Three swinging blades spin at 3,000 rpm under a robotic mower. This part keeps feet and stones away from their tips, and moves up and down with the motor.
Datum: the underside of the motor's cup, on the spindle's axis; depths downward, mm.
1. Fixing: four M4 screws from below, on radius 20 at 45 degrees to the direction of travel, through the cup into the motor.
2. A rubber bellows has its foot against the cup, from radius 29 outward, 1.9 thick; this part must clamp it to 1.5.
3. Blade tips run at radius 90.5, their underside at depth 24.7; blade screws reach depth 27.1.
4. Swivelling caster wheels pass at radius 102.
5. A moulding mark on the cup, Ø5, at radius 18 straight ahead, needs room.
6. Standing grass must reach the blades from ahead.
7. Wet clippings, stones; 20,000 a year.

Between blade tips at 90.5 and casters at 102 there are 11.5 mm. The guard's outer radius is 99, which leaves 3 mm to the casters. With a 2.5 mm wall, nearly 6 mm remain inside for the tips.

Its rim hangs to a depth of 30, about 5 below the blades and 3 below their screws, so it meets the ground first. At the front the skirt has an inlet nearly 120 mm wide at the rim and 13 high, so that grass stands up into the blades. That inlet is the weak point for a foot and must be proved with the standard's probe.

A raised pad, Ø56, seats on the cup. The roof round it lies 1.5 lower and clamps the bellows' foot to exactly that, so the same four screws fix guard, bellows and motor. Glass-filled PP, injection moulded in a straight pull, resists stones and wet grass.

The part in CadQuery (millimetres):

```python
"""Blade guard, about the spindle's axis. x runs forward, z up from the ground at a cut of 40; the cup's underside, the brief's datum, lies at z = 64."""

import cadquery as cq

SKIN = 2.5
CLEAR = 4.4
CUT_Z = 40
CUP_Z = 64
CUP_BOLT_R = 20
BOOT_GAP = 1.5
GUARD_R, GUARD_Z = 99, CUT_Z - 6  # its rim lies 5 under the blades and 3 under the heads of their screws

CUP_GATE = (18, 0)


def guard_body(wall=0.0):
    return (
        cq.Workplane("XZ")
        .polyline([
            (0, GUARD_Z - wall),
            (GUARD_R - wall + 0.03 * wall, GUARD_Z - wall),
            (GUARD_R - 0.4 - wall, CUT_Z + 12 - wall / 2),
            (74 - wall / 5, CUP_Z - BOOT_GAP - wall),
            (0, CUP_Z - BOOT_GAP - wall),
        ])
        .close()
        .revolve(360, (0, 0), (0, 1))
        .edges(cq.selectors.NearestToPointSelector((0, 0, CUT_Z + 12 - wall / 2)))
        .fillet(6 - wall)
        .edges(">Z")
        .fillet(10 - wall)
    )


def make_guard():
    boss = cq.Workplane("XY", origin=(0, 0, CUP_Z - 2)).circle(56 / 2).extrude(2)
    mouth = (
        cq.Workplane("YZ", origin=(60, 0, 0))
        .polyline([(-60, GUARD_Z - 1), (60, GUARD_Z - 1), (48, CUT_Z + 7), (-48, CUT_Z + 7)])
        .close()
        .extrude(50)
    )
    return (
        guard_body()
        .union(boss)
        .cut(guard_body(SKIN))
        .faces(">Z").workplane(origin=(0, 0, CUP_Z))
        .hole(28)
        .polarArray(CUP_BOLT_R, 45, 360, 4).hole(CLEAR)
        .pushPoints([CUP_GATE]).hole(10)  # room for the cup's gate mark
        .cut(mouth)  # the grass comes in here
    )


result = make_guard()
```
